Each centrifuge has two of these, opposite each other at 13 mm from the spindle's axis; that makes 6,000 a year. One pin does three jobs: it is the pivot of a locking pawl, holds down the cover over the pawls, and carries torque into the rotor.

Heights are from the seat on the spindle head, which has an M5 thread, 12 mm deep. The pawl has a 6.1 mm bore and runs in a room 8 mm high. The cover above it is 4 mm thick, with a 6.3 mm hole. The rotor comes down from above with pockets of 10.3 mm bore, which begin at 12.5 mm and end at 22.5 mm. Each pocket's mouth is a 90° funnel, 14 mm wide, and six of them meet in a ring. The user sets the rotor down at any angle and the free spindle must turn itself into line.

The motor gives 2.5 N m. The air is damp and cold.

The pin is turned in one piece, since its three diameters share an axis. Its 6 mm shank is 12 mm long: 8 for the pawl's room, 4 for the cover. The 10 mm head keeps the cover down and enters the rotor's pocket with 0.15 mm round its curved sides. A 90° point matches the funnels, so wherever it lands it slides down a slope and turns the spindle. The tip ends at 21.2 mm, 1.3 mm short of the pocket's end.

Each pin carries 2.5 / (2 × 0.013) = 96 N, at about 15.4 mm height. The weakest section is the 3.7 mm relief above the M5 thread. Even with no help from the seat it sees 96 × 17.4 / (π × 3.7³ / 32) = 340 MPa. Stainless 420, hardened, bears that and resists wear from pawl and rotor. It is passivated against the damp.

Two flats, 8 mm apart, take a spanner.

CAD program (OpenSCAD, mm):

```openscad
// Drive pin.

$fn = 96;

PIN_D = 6;
PIN_L = 12;
PIN_THREAD = [5, 9.5];
PIN_HEAD_D = 10;
PIN_HEAD_H = 4.5;
PIN_FLATS = 8;

// (radius, z) points
PIN_POINT = [
    [PIN_HEAD_D / 2, PIN_L + PIN_HEAD_H],
    [0.3, PIN_L + PIN_HEAD_H + PIN_HEAD_D / 2 - 0.3]
];
PIN_RELIEF = [3.7, 2];
PIN_SHANK = [
    [PIN_THREAD[0] / 2 - 0.5, -PIN_THREAD[1]],
    [PIN_THREAD[0] / 2, 0.5 - PIN_THREAD[1]],
    [PIN_THREAD[0] / 2, -PIN_RELIEF[1]],
    [PIN_RELIEF[0] / 2, -PIN_RELIEF[1]],
    [PIN_RELIEF[0] / 2, 0],
    [PIN_D / 2, 0],
    [PIN_D / 2, PIN_L],
    [PIN_HEAD_D / 2, PIN_L]
];

module pin() {
    intersection() {
        rotate_extrude()
            polygon(concat(
                [[0, -PIN_THREAD[1]]],
                PIN_SHANK,
                PIN_POINT,
                [[0, PIN_POINT[1][1]]]
            ));
        cube([PIN_FLATS, 2 * PIN_HEAD_D, 4 * PIN_L], center = true);
    }
}

pin();
```
